- Job: an upright cross wall on a transport robot's floor plate. It leads the lift's load sideways into two lengthwise webs.
- Datum: top of the floor plate, on the robot's centreline; y runs across.
- Floor plate: steel, 7.94 mm thick, with slots 20.2 x 6.55 mm at y = ±16 and ±130.
- Webs: 6.35 mm thick and 51 mm high at y = ±40, each with a slot in its upper half where the wall crosses.
- The lift's base lies 52 mm above the datum and must rest on its own posts only.
- Cover posts, 12.7 mm across, stand in line with the wall at y = ±231.
- Cables pass through a grommet for a 40 x 36 mm opening with R8 corners, centred at y = -70, 23 mm up.
- Load: 940 N downward at y = ±160, carried at the webs.
- Dry indoor use; 400 a year.

Everything this wall needs lies in one plane, so it is a single laser profile in 6.35 mm S235, welded in place.

It is 51.06 mm high, which leaves 1 mm under the lift base. Its length of 440 mm ends 4.6 mm short of the cover posts. Four tabs, 6 mm deep, find the floor slots and stay inside the 7.94 mm plate, so nothing sticks out below.

Two slots, 25.6 mm high and open at the bottom, let it drop over the webs. They leave 25.4 mm of height above. There the load gives 940 N x 120 mm = 113 N m, and with a section modulus of 684 mm³ that is 165 MPa against a yield of 235 MPa. The welded floor plate helps and is not counted. Over the cable opening 10 mm of rib remains, and the floor plate backs the 5 mm strip below it.

The part in build123d (millimetres):

```python
"""Front rib, drawn lying flat: x is the brief's y, y is the height above the floor plate, z the thickness."""

from build123d import *

CLEARANCE = 25
PLATE = 6.35
CASTER_H = 85
FLOOR_T = 7.94
FLOOR_Z = CLEARANCE + FLOOR_T
POST_H = CASTER_H - FLOOR_Z
RIB_H = POST_H - 1  # the lift base bears on the posts alone; they are welded while screwed to a flat jig
FRONT_RIB_HALF = 220
SPINE_Y = 40
TAB, TAB_PLAY, CABLE_WAY, CABLE_WAY_Y = (20, 6), 0.2, (40, 36), -70
WAY_LEVEL = 23
WAY_R = 8
CROSS_TABS = (-130, -16, 16, 130)
start = -FRONT_RIB_HALF
end = FRONT_RIB_HALF
tabs = CROSS_TABS
way = CABLE_WAY
ways = (CABLE_WAY_Y,)
laps = (-SPINE_Y, SPINE_Y)
lap_level = 0
step = None
notch = None

with BuildPart() as part:
    with BuildSketch():
        with Locations(((start + end) / 2, RIB_H / 2)):
            Rectangle(end - start, RIB_H)
        if step:
            with Locations(((step + end) / 2, POST_H / 2)):
                Rectangle(end - step, POST_H)
        if notch:
            with Locations((start, 0), (end, 0)):
                RectangleRounded(2 * notch[0], 2 * notch[1], 3, mode=Mode.SUBTRACT)
        with Locations(*[(x, -TAB[1] / 2) for x in tabs]):
            Rectangle(*TAB)
        for x in ways:
            with Locations((x, WAY_LEVEL)):
                RectangleRounded(*way, WAY_R, mode=Mode.SUBTRACT)
        for x in laps:
            with Locations((x, lap_level)):
                Rectangle(PLATE + TAB_PLAY, RIB_H + TAB_PLAY, mode=Mode.SUBTRACT)
    extrude(amount=PLATE)

result = part.part
```
